Each end of a servo motor's stator needs an insulator between the steel and twelve coils, which are wound in place by a needle and see a 540 V supply. Two ends on each of two motors make 80,000 a year. The pack has a 37.4 mm bore and twelve teeth, each 5 mm wide; the slots open to the bore by 1.8 mm, and their floors lie at a radius of 27.85 mm. A key 3 mm wide on the pack's outside sets it in its housing. The coils fill the radii from 20.35 to 27.6 mm. Around them stands an earthed metal bore, which narrows to 58.8 mm at the height of the board. At the rear end only, a ring-shaped circuit board, 57 mm across and 1.6 mm thick, lies 6.3 mm above the pack's end, and must go on to the coils' 24 wire ends in one position only. The rotor, 36.4 mm across, passes through at assembly.

The coil's head must be kept off the steel below, the metal outside and the rotor inside. One moulding does all three, in PBT-GF30 V0, which stands the winding's heat and doesn't feed a flame.

An arm 5 mm wide and 2 mm thick covers each tooth's end. Outside, a rim of 58.2 mm diameter with a 1.1 mm wall parts the coils from the metal bore. It is 6.3 mm high, so it also carries the board. Inside, an upright tab 8 mm wide and 4.8 mm high on each tooth stops the turns from slipping toward the rotor. Neighbouring tabs stand about 2 mm apart, so they don't narrow the needle's way through the 1.8 mm slot mouth.

Three pegs on the rim, at 50, 150 and 300°, guide the board on to the wire ends. Their uneven spacing allows one position only on the insulator. But the insulator itself fits the pack's twelve equal teeth in twelve positions, so if it were set by eye, the board could still go on to the wire ends a multiple of 30° out. The rear insulator is therefore glued to the pack in a jig, which has three holes for the pegs and a slot for the pack's key, at 270° on the same scale. The jig takes both in one position only, and so the board goes on to the wire ends in one position only.

The part in CadQuery (millimetres):

```python
"""End insulator."""

import math
import cadquery as cq

TEETH = 12
TOOTH_W = 5
SLOT = (20.1, 27.3, 27.85)  # from and to along the tooth, and the radius of its corner
CAP_T = 2
CAP_WALL = 1.1
CAP_H = 6.3
CAP_D = 58.2
PEG_R, PEG_ANGLES, PEG_D, PEG_H = 28.5, (50, 150, 300), 0.9, 2.6  # they lead the winding board on to the coils' ends, one way only, as the gluing jig sets them by the pack's key


def slope(degrees):
    return math.tan(math.radians(degrees))


def turned_by(point, degrees):
    c, s = math.cos(math.radians(degrees)), math.sin(math.radians(degrees))
    return (point[0] * c - point[1] * s, point[0] * s + point[1] * c)


PEGS = [turned_by((PEG_R, 0), angle) for angle in PEG_ANGLES]

inner = CAP_D / 2 - CAP_WALL
rim = (
    cq.Workplane("XZ")
    .polyline([(inner - 0.1, 0), (CAP_D / 2, 0), (CAP_D / 2 - 0.1, CAP_H), (inner, CAP_H)])
    .close()
    .revolve(360, (0, 0), (0, 1))
)
teeth = (
    cq.Workplane("XY")
    .polarArray((SLOT[0] - CAP_WALL + inner + 0.4) / 2, 0, 360, TEETH)
    .rect(inner + 0.4 - SLOT[0] + CAP_WALL, TOOTH_W)
    .extrude(CAP_T)
)
flanges = (
    cq.Workplane("XY")
    .polarArray(SLOT[0] - (CAP_WALL + 0.1) / 2, 0, 360, TEETH)
    .rect(CAP_WALL + 0.1, 8)
    .extrude(CAP_H - 1.5, taper=1)
)
pegs = (
    cq.Workplane("XY")
    .workplane(offset=CAP_H)
    .pushPoints(PEGS)
    .circle((PEG_D - 0.1) / 2 + PEG_H * slope(1.5))
    .extrude(PEG_H, taper=1.5)
)

result = rim.union(teeth).union(flanges).union(pegs)
```
